- Two of these sit on the M14 x 2 spindle that tensions a belt grinder's belt; that makes 800 a year.
- The first supports the end of a compression spring, 23.2 mm outside and 16.8 mm inside, under 270 N.
- The second stands 4 mm behind a block that slides on the spindle. It draws the block back when the belt is slackened, and the gap shows the tension. The block is 39 x 30 mm with a 14.25 mm hole.
- The spindle is turned by hand, up to 45 turns for a roller change. Spring and block don't turn with it, and neither part may creep along the thread.
- As a belt stretches, the fitter moves them with ordinary hand tools and fixes them again at any place.
- Vibration, and dry steel grit.

What matters here is a face wide enough for the spring and a hold that survives turning. The spring rubs on the first nut with about 270 N x 10 mm x 0.15 = 0.4 N m, enough to walk a loose nut along the thread.

I saw the blank from 25 mm hexagon bar, so the spanner flats come free. It is then faced, threaded and chamfered on the lathe. Free-cutting steel suits that work, and zinc keeps rust off the thread.

- **25 mm across flats:** the flat end face is a 25 mm circle and covers the 23.2 mm spring completely. A standard M14 nut has 21 mm flats and would leave the outer part of the wire hanging over.
- **13 mm height:** 6.5 turns of thread, with room for a cross hole at mid-height.
- **M5 cross thread:** it goes through the middle of one flat, where the wall is 5.5 mm. A set screw there locks the nut anywhere and comes loose with a hexagon key. A brass disc, 4 mm across and 2 mm thick, goes in under it: the bare steel point would bruise the spindle's thread, and the nut would bind on the burr when the fitter next moves it.

The model, in FreeCAD:

```python
"""Spindle nut."""

from math import cos, radians, sin

import FreeCAD as App
import Part
from FreeCAD import Vector

SPINDLE_D = 14
SPINDLE_NUT_FLATS = 25
SPINDLE_NUT_H = 13


def turned(*corners):
    """Revolves corners (r, z) about z."""
    points = [Vector(r, 0, z) for r, z in corners]
    face = Part.Face(Part.makePolygon(points + points[:1]))
    return face.revolve(Vector(0, 0, 0), Vector(0, 0, 1), 360)


def hexagon(flats):
    radius = flats / 2 / cos(radians(30))
    points = [Vector(radius * cos(radians(60 * k)), radius * sin(radians(60 * k)), 0) for k in range(6)]
    return Part.Face(Part.makePolygon(points + points[:1]))


def hex_head(flats, height):
    edge = 0.06 * flats
    head = turned((0, 0), (flats / 2, 0), (0.58 * flats, edge), (0.58 * flats, height - edge), (flats / 2, height), (0, height))
    return head.common(hexagon(flats + 0.01).extrude(Vector(0, 0, height)))


def make_spindle_nut():
    nut = hex_head(SPINDLE_NUT_FLATS, SPINDLE_NUT_H)
    nut = nut.cut(Part.makeCylinder(SPINDLE_D / 2, SPINDLE_NUT_H))
    nut = nut.cut(Part.makeCylinder(5 / 2, 15, Vector(0, 15, SPINDLE_NUT_H / 2), Vector(0, -1, 0)))
    return nut.removeSplitter()


result = make_spindle_nut()
Part.show(result)
```
